A robot's shoulder motor must be withdrawn downward together with the gear cam on its shaft, and this part joins motor to gear housing so that it can. Above it, the housing has a 63 mm bore with a short lead-in and four M4 threads, 9 deep, on an 82 mm circle; below it, the motor has a 50 mm pilot 3 high with a shaft seal in it, four 5.5 mm holes at its corners on a 70 mm circle through an 8 mm flange, a body 60 mm square, and two plugs on one side, to the left and right of its centre line and each between 1 and 15 mm off it. The motor's shaft is 30 mm long and must reach at least 20 mm past the housing's face, everything has to pass a 94 mm bore, grease must stay above, and the load is 1.1 kg of motor with under 4 N m; yearly need 300.

The load is small; access, centring and sealing decide the shape. I turn it from 6061-T6, with spigot and 50 mm bore in one chucking so that motor and gear stay on one axis, and anodise it black.

The disc is 92 mm across, 1 mm a side less than the bore it passes. Its 9 mm thickness is bounded both ways: the M5 motor screws need about 8 mm of thread, and more than 10 mm would leave the shaft short.

The 63 mm spigot is 7 mm long and carries an O-ring in a groove 2 mm wide and 1.2 deep. A rebate round the bore takes a second ring at the motor's pilot.

The four M4 clearance holes are turned to 30° from the plugs' side. There a 7 mm screw head stands 2 mm clear of both the motor's body and the plug beside it, so a straight key reaches every screw.

The model, in FreeCAD:

```python
"""Shoulder motor flange; z = 0 is the motor's face, the spigot points up, and the motor's plugs lie toward +x."""

import math
import FreeCAD as App
import Part
from FreeCAD import Vector

CLEARANCE = {3: 3.4, 4: 4.5, 5: 5.5, 8: 9}
FIT = 0.03
LEAD_IN = 0.5
FRAME_60 = dict(pilot=50, circle=70, screw=5)
SHOULDER_MOTOR = dict(**FRAME_60)  # 400 W
SHOULDER = dict(bore=63, motor_flange=9)
MOTOR_FLANGE = 92
MOTOR_FLANGE_CIRCLE = 82
MOTOR_FLANGE_SCREW = 4
SPIGOT_LENGTH = 7
SPIGOT_GROOVE_Z = 2.5
MOTOR_FLANGE_START = 30
CORD_GROOVE = (2, 1.2)


def sin(degrees):
    return math.sin(math.radians(degrees))


def cos(degrees):
    return math.cos(math.radians(degrees))


def ring(diameter, count, start=0.0):
    return [(diameter / 2 * cos(start + 360 * k / count), diameter / 2 * sin(start + 360 * k / count)) for k in range(count)]


def motor_holes(motor):
    return ring(motor["circle"], 4, 45)


def motor_flange_holes():
    return ring(MOTOR_FLANGE_CIRCLE, 4, MOTOR_FLANGE_START)


def holes(top, points, diameter, depth):
    """Cylinders to cut, from height top down."""
    return [Part.makeCylinder(diameter / 2, depth, Vector(x, y, top - depth)) for x, y in points]


def half_section(*points):
    """Half the section of a round piece, from (diameter, z) corners."""
    corners = [Vector(d / 2, 0, z) for d, z in points]
    return Part.Face(Part.makePolygon(corners + corners[:1]))


def revolve(section):
    return section.revolve(Vector(0, 0, 0), Vector(0, 0, 1), 360)


def motor_seat():
    """Rebate for the O-ring round a 60 frame servo motor's pilot, and the lead-in above it."""
    pilot, (width, depth) = FRAME_60["pilot"], CORD_GROOVE
    return [(pilot + 2 * width, 0), (pilot + 2 * width, depth), (pilot + 0.6, depth), (pilot, depth + 0.3)]


def motor_flange_outside():
    """From the spigot's end to the motor's face."""
    spigot, face, end = SHOULDER["bore"] - FIT, SHOULDER["motor_flange"], SHOULDER["motor_flange"] + SPIGOT_LENGTH
    return [(spigot - 2 * LEAD_IN, end), (spigot, end - LEAD_IN), (spigot, face), (MOTOR_FLANGE - 2 * LEAD_IN, face),
            (MOTOR_FLANGE, face - LEAD_IN), (MOTOR_FLANGE, LEAD_IN), (MOTOR_FLANGE - 2 * LEAD_IN, 0)]


def spigot_groove():
    """The root diameter of the O-ring's groove, and the heights of its two flanks."""
    low = SHOULDER["motor_flange"] + SPIGOT_GROOVE_Z
    return SHOULDER["bore"] - 2 * CORD_GROOVE[1], low, low + CORD_GROOVE[0]


height, (root, low, high) = SHOULDER["motor_flange"], spigot_groove()
flange = revolve(half_section(*motor_flange_outside(), *motor_seat(), (SHOULDER_MOTOR["pilot"], height + SPIGOT_LENGTH)))
flange = flange.cut(revolve(half_section((root, low), (MOTOR_FLANGE, low), (MOTOR_FLANGE, high), (root, high))))
flange = flange.cut(holes(height, motor_holes(SHOULDER_MOTOR), SHOULDER_MOTOR["screw"], height))
flange = flange.cut(holes(height, motor_flange_holes(), CLEARANCE[MOTOR_FLANGE_SCREW], height))

result = flange
Part.show(result)
```
